- Holds a strip of hook tape behind the needles of an embroidery machine; a wiper lays each cut thread tail into it.
- Datum: the needle hole, needle 1 selected; x right, y back, z up, in mm.
- Tape: 195 long, 7.5 high, 4 thick; front face at y = 19, z = 34.5 to 42, x = -15 to 180.
- It rides on the needle case, whose end plates have outer faces at x = -25 and 191 and lower edges at z = 66, from y = -17 to 2. Each plate has two M3 threads for this part, at y = -12 and -3.5, z = 71.5. The case moves up to 165 to the left.
- Fixed head: x = -43 to 43, from y = 6 back and z = 58 up.
- Wiper: with needle 1 selected, its arm swings at x = -53 to -51.
- The embroidery frame passes below, up to z = 22.
- Load: only the wiper's touch. 200 a year.

Almost nothing pulls on this part; what shapes it is the traffic round it. One strip of 1.5 mm DC01, laser cut and folded twice into a wide U, is stiff enough and needs no tool.

The rear strip is 8.5 mm high, just more than the tape, and its lower edge stays 12 mm above the frame. With the last needle selected, the right leg stands in front of the fixed head. So the legs rise steeply: above z = 54 they keep to y = 1.5 or less, 4.5 mm ahead of the head.

The right leg lies directly on its end plate. The left one stands 35 mm out from its plate on spacers, because the wiper's arm swings between them; that leaves 7 mm beside the arm. Two M3 screws in each leg keep it from tilting. The edges are broken 0.3 mm, as hands and thread come near, and the part is zinc plated.

CAD program (build123d, mm):

```python
"""Thread holder."""

from collections import Counter, namedtuple
from math import atan2, cos, degrees, radians, sin
from build123d import *

RIGHT = (1, 0, 0)
BACK = (0, 1, 0)
UP = (0, 0, 1)
EDGE_BREAK = 0.3  # on the cut edges, which hands and thread come near
COVER = 1.5
CASE_LEFT = -22
CASE_RIGHT = 188
CASE_FRONT = -17
CHEEK = 3
HOLDER_ARM, TAPE_Y, TAPE_Z = 35, (19, 23), (34.5, 42)  # the thread holder behind the needles


def polar(radius, angle, centre=(0, 0)):
    return centre[0] + radius * cos(radians(angle)), centre[1] + radius * sin(radians(angle))


def heading(start, end):
    return degrees(atan2(end[1] - start[1], end[0] - start[0]))


BUTTON = "Button screw"
SUNK = "Countersunk screw"
CLEARANCE = {2.9: 3.4, 3: 3.4, 4: 4.5, 5: 5.5, 6: 6.6, 8: 9, 10: 11}
Pattern = namedtuple("Pattern", "kind d length grip seats")


def screws(kind, d, length, grip, way, points, mirrored=False):
    """Screws whose heads bear at the points and look along way; grip is what they pass before their thread."""
    seats = [(p, way) for p in points]
    return Pattern(kind, d, length, grip, seats + [((-p[0], *p[1:]), (-w[0], *w[1:])) for p, w in seats if mirrored])


THREAD_HOLDER_HOLES = [(-12, 71.5), (-3.5, 71.5)]
THREAD_HOLDER_SCREWS = [screws(BUTTON, 3, 6, COVER, (s, 0, 0), [(x + s * (CHEEK + COVER), *p) for p in THREAD_HOLDER_HOLES]) for x, s in ((CASE_LEFT - HOLDER_ARM, -1), (CASE_RIGHT, 1))]
CUT, KEEP = Mode.SUBTRACT, Mode.INTERSECT
HERE = Location()
ALONG = {"x": RIGHT, "y": BACK, "z": UP}
HANGING = (Align.CENTER, Align.CENTER, Align.MAX)


def on(point, way=UP, x=None):
    """A place whose z looks along way."""
    return Plane(point, x_dir=x or (BACK if abs(way[0]) > 0.9 else RIGHT), z_dir=way).location


def across(axis, at):
    """The sketch plane square to an axis: (y, z) for x, (x, z) for y, (x, y) for z."""
    return {"x": Plane.YZ.offset(at), "y": Plane.XZ.offset(-at), "z": Plane.XY.offset(at)}[axis]


def outline(points, plane):
    """A sketch through the points; a third number rounds that corner."""
    if sum(a[0] * b[1] - a[1] * b[0] for a, b in zip(points, [*points[1:], points[0]])) < 0:
        points = points[::-1]
    with BuildSketch(plane) as sketch:
        Polygon(*[p[:2] for p in points], align=None)
        for u, v, radius in (p for p in points if len(p) > 2 and p[2]):
            fillet(sketch.vertices().sort_by_distance((u, v, 0))[0], radius)
    return sketch.sketch


def prism(axis, start, end, points, mode=Mode.ADD):
    extrude(outline(points, across(axis, min(start, end))), abs(end - start), dir=ALONG[axis], mode=mode)


def beside(path, gap):
    """The path moved to its left."""
    ways = [heading(a, b) for a, b in zip(path, path[1:])]
    halves = [((b - a + 180) % 360 - 180) / 2 for a, b in zip([ways[0], *ways], [*ways, ways[-1]])]
    return [polar(gap / cos(radians(h)), w + h + 90, p) for p, w, h in zip(path, [ways[0], *ways], halves)]


def sides(path, thick, radius=None):
    """Both faces of a sheet that lies left of the path, with their bend radii."""
    radius = radius or thick
    lefts = [(heading(b, c) - heading(a, b)) % 360 < 180 for a, b, c in zip(path, path[1:], path[2:])]
    near = [(*p, r) for p, r in zip(path, [0, *[radius + thick * left for left in lefts], 0])]
    far = [(*p, r) for p, r in zip(beside(path, thick), [0, *[radius + thick * (not left) for left in lefts], 0])]
    return near, far


def folded(axis, start, end, path, thick, radius=None):
    near, far = sides(path, thick, radius)
    prism(axis, start, end, near + far[::-1])


def break_edges(sheet, thick, size):
    """A chamfer on both sides of a sheet's outline and cut-outs; none on a blank as it is cut, where size is 0."""
    cut = [face for face in sheet.faces() if 2 * face.area < thick * face.outer_wire().length]
    rims = Counter(edge for face in cut for edge in face.edges() if len(face.edges()) > 3)
    if size:
        chamfer([edge for edge, count in rims.items() if count == 1], size)


def drill(places, d, depth):
    with Locations(*places):
        Cylinder(d / 2, depth, align=HANGING, mode=CUT)


def seats(pattern, down=0, at=HERE):
    return [at.inverse() * on(p, w) * Pos(0, 0, -down) for p, w in pattern.seats]


def clear(*patterns, at=HERE):
    """Clearance holes."""
    for s in patterns:
        drill(seats(s, 0, at), CLEARANCE[s.d], s.grip)
        if s.kind == SUNK:
            with Locations(*seats(s, 0, at)):
                Cone(s.d / 2, 1.13 * s.d, 0.63 * s.d, align=HANGING, mode=CUT)


edge = EDGE_BREAK

with BuildPart() as p:
    left, right, rear = CASE_LEFT - CHEEK - HOLDER_ARM, CASE_RIGHT + CHEEK, TAPE_Y[1]
    low, high = TAPE_Z[0] - 0.5, TAPE_Z[1] + 0.5
    folded("z", low, 76, [(left, CASE_FRONT), (left, rear), (right, rear), (right, CASE_FRONT)], COVER)
    prism("x", left - 5, right + 5, [(30, low), (30, high), (12, high, 3), (1.5, 54, 3), (1.5, 76, 3), (CASE_FRONT, 76, 3), (CASE_FRONT, 67, 3), (-8, 58, 3), (-8, 51, 3), (8, low, 3)], KEEP)
    clear(*THREAD_HOLDER_SCREWS)
    break_edges(p, COVER, edge)

result = p.part
```
